Please design the propeller that turns clockwise, seen from above, on a 41 g indoor quadcopter. Two of its four rotors use it, so we need 100,000 a year.

It must lift 10.3 g in hover and about 16 g at full throttle, where the motor gives 0.73 mN m at 24,300 rpm. There is no gearing.

Heights are from the floor. The motor's plain 1 mm shaft ends at 27.3 mm. Around it lies a soft ring, 6.2 mm across, with a 4.4 mm bore and its top at 23.6 mm; the motor's bearing boss inside ends at 22.6 mm. The next rotor's axis is 68 mm away, and a guard band stands 31 mm from this axis. The whole craft may be 35 mm tall.

Players pull it off and push on a new one by hand. It will hit furniture and fingers.

Blades that strike furniture should bend before they break, so I choose nylon, PA6, moulded in a polished tool.

The diameter is 50 mm, which leaves 6 mm to the guard. The chord peaks at 7.5 mm halfway out. The blade's slope falls from about 21 degrees at 8 mm radius to 9 at the tip, because the tip moves faster. The leading edge is the high one, for clockwise turning. Nominal thickness is 0.6 to 0.8 mm, no thinner than nylon fills. The lift is an estimate to be measured.

At full speed a blade of about 0.1 g pulls with 0.0001 x 0.012 x 2,545² = 8 N, or some 2 MPa at the root; a raised cuff thickens the root for knocks. The tips are rounded.

The 3.6 mm hub turns inside the ring. Its bore has three flats on a 0.95 mm circle, which crush on to the shaft, and is 4 mm deep. The shaft's end is the stop, and sets the blades about 0.65 mm above the ring.

The other two rotors need the mirror image of this propeller, which fits the same shaft. Without a mark nothing would tell a player which is which; the wrong one pushes down, and the craft tips over at take-off. So a raised C, for clockwise, stands on top at 7 mm radius, 2 mm high and 0.1 mm proud, on both blades for balance. I ask the designer of the anticlockwise propeller for an A of the same size in the same place, and the player's instructions have to show which two rotors take the C.

The model, in CadQuery:

```python
"""Propeller CW."""

import math
import cadquery as cq

MOTOR_Z = 5.3
SHAFT_TOP = 22
HUB_D, HUB_Z = 3.6, (23.3, 29.1)
HUB_BORE, HUB_RELIEF, HUB_BORE_TOP = 0.95, 1.2, MOTOR_Z + SHAFT_TOP  # three crush lands on a 0.95 circle grip the 1 mm shaft, whose end is the stop
BLADE = [(0.8, 3, 25.9, 2.6, 0.8), (4, 4.9, 25.9, 2.7, 0.7), (8, 6.7, 25.9, 2.6, 0.7), (12, 7.5, 25.9, 2.3, 0.65), (16, 7.3, 25.9, 1.9, 0.6),
         (20, 6.2, 26, 1.3, 0.6), (25, 3.6, 26.1, 0.6, 0.6)]  # no thinner than nylon fills
CUFF_R, CUFF_CHORD, CUFF_STEP = 3.3, 0.8, 0.15  # the raised root of each blade: radius, share of the chord, height
BLADE_TIP_R, BLADE_SECTIONS = 3, 13
BLADE_CAMBER = 0.04
MARK_R, MARK_SIZE, MARK_LINE, MARK_STEP = 7, (2, 1.4), 0.4, 0.11  # a raised C on each blade, for clockwise: radius, height and width, stroke, upright step (0.1 square to the blade)


def on_curve(table, at):
    """The value at a place on a smooth curve through a table of (place, value)."""
    last = len(table) - 1
    k = min(max(sum(place <= at for place, _ in table) - 1, 0), last - 1)

    def slope(i):
        (a, p), (b, q) = table[max(i - 1, 0)], table[min(i + 1, last)]
        return (q - p) / (b - a)

    (a, p), (b, q) = table[k], table[k + 1]
    t, h = (at - a) / (b - a), b - a
    return (1 + 2 * t) * (1 - t) ** 2 * p + t * (1 - t) ** 2 * h * slope(k) + t * t * (3 - 2 * t) * q + t * t * (t - 1) * h * slope(k + 1)


def blade_line(r, hand):
    """Trailing edge, middle and leading edge of the blade at a radius, as (y, z); and its upright thickness."""
    chord, z, rise, t = (on_curve([(row[0], row[k]) for row in BLADE], r) for k in range(1, 5))
    return [(-hand * chord / 2, z - rise / 2), (0, z + BLADE_CAMBER * chord), (hand * chord / 2, z + rise / 2)], t * math.hypot(1, rise / chord)


def blade_stations():
    root, tip = BLADE[0][0], BLADE[-1][0]
    return [root + (tip - root) * k / (BLADE_SECTIONS - 1) for k in range(BLADE_SECTIONS)]


hand = -1


def section(r, width=1.0, lift=0.0):
    line, t = blade_line(r, hand)
    sides = []
    for side in (1, -1):
        points = [cq.Vector(r, y, z + lift + side * t * share) for (y, z), share in zip(line, (0.33, 0.55, 0.36))]
        edge = cq.Edge.makeSpline(points, parameters=[0, 1, 2])
        if width < 1:
            edge = edge.trim(edge.paramAt(0.5 - width / 2), edge.paramAt(0.5 + width / 2))
        sides.append(edge)
    upper, lower = sides
    return cq.Wire.assembleEdges([
        upper,
        cq.Edge.makeLine(upper.endPoint(), lower.endPoint()),
        lower,
        cq.Edge.makeLine(lower.startPoint(), upper.startPoint()),
    ])


tip = BLADE[-1][0]
r, (low, high) = HUB_D / 2, HUB_Z

outline = (
    cq.Workplane("XY").slot2D(2 * tip - 0.1, 2 * BLADE_TIP_R).extrude(high)
    .union(cq.Workplane("XY").rect(2 * (tip - BLADE_TIP_R / 2), 10).extrude(high))
)
blade = cq.Workplane(obj=cq.Solid.makeLoft([section(at) for at in blade_stations()])).intersect(outline)

cuff = cq.Workplane(
    obj=cq.Solid.makeLoft([section(at, CUFF_CHORD, CUFF_STEP) for at in (HUB_D / 4, HUB_D / 2 + 0.4, CUFF_R + 0.2)])
).intersect(cq.Workplane("XY", origin=(0, 0, low)).circle(CUFF_R).extrude(high - low))

# the letter's top points to the blade's tip
mark = (
    cq.Workplane("XY").center(MARK_R, 0).rect(*MARK_SIZE).extrude(high)
    .cut(cq.Workplane("XY").center(MARK_R, -MARK_LINE).rect(MARK_SIZE[0] - 2 * MARK_LINE, MARK_SIZE[1]).extrude(high))
    .intersect(blade.translate((0, 0, MARK_STEP)))
)

rotor = (
    cq.Workplane("YZ")
    .moveTo(0, low)
    .lineTo(r, low)
    .lineTo(r, high - r)
    .threePointArc((r * math.sqrt(0.5), high - r + r * math.sqrt(0.5)), (0, high))
    .close()
    .revolve(360, (0, 0, 0), (0, 1, 0))
)
for part in (blade, cuff, mark):
    rotor = rotor.union(part).union(part.rotate((0, 0, 0), (0, 0, 1), 180))

bore = (
    cq.Workplane("XY", origin=(0, 0, low)).circle(HUB_RELIEF / 2).extrude(HUB_BORE_TOP - low)
    .intersect(cq.Workplane("XY", origin=(0, 0, low)).polygon(3, 2 * HUB_BORE).extrude(HUB_BORE_TOP - low))
)
lead_in = cq.Workplane(obj=cq.Solid.makeCone(HUB_RELIEF / 2 + 0.2, HUB_RELIEF / 2 - 0.2, 0.4, cq.Vector(0, 0, low)))

result = rotor.cut(bore).cut(lead_in)
```
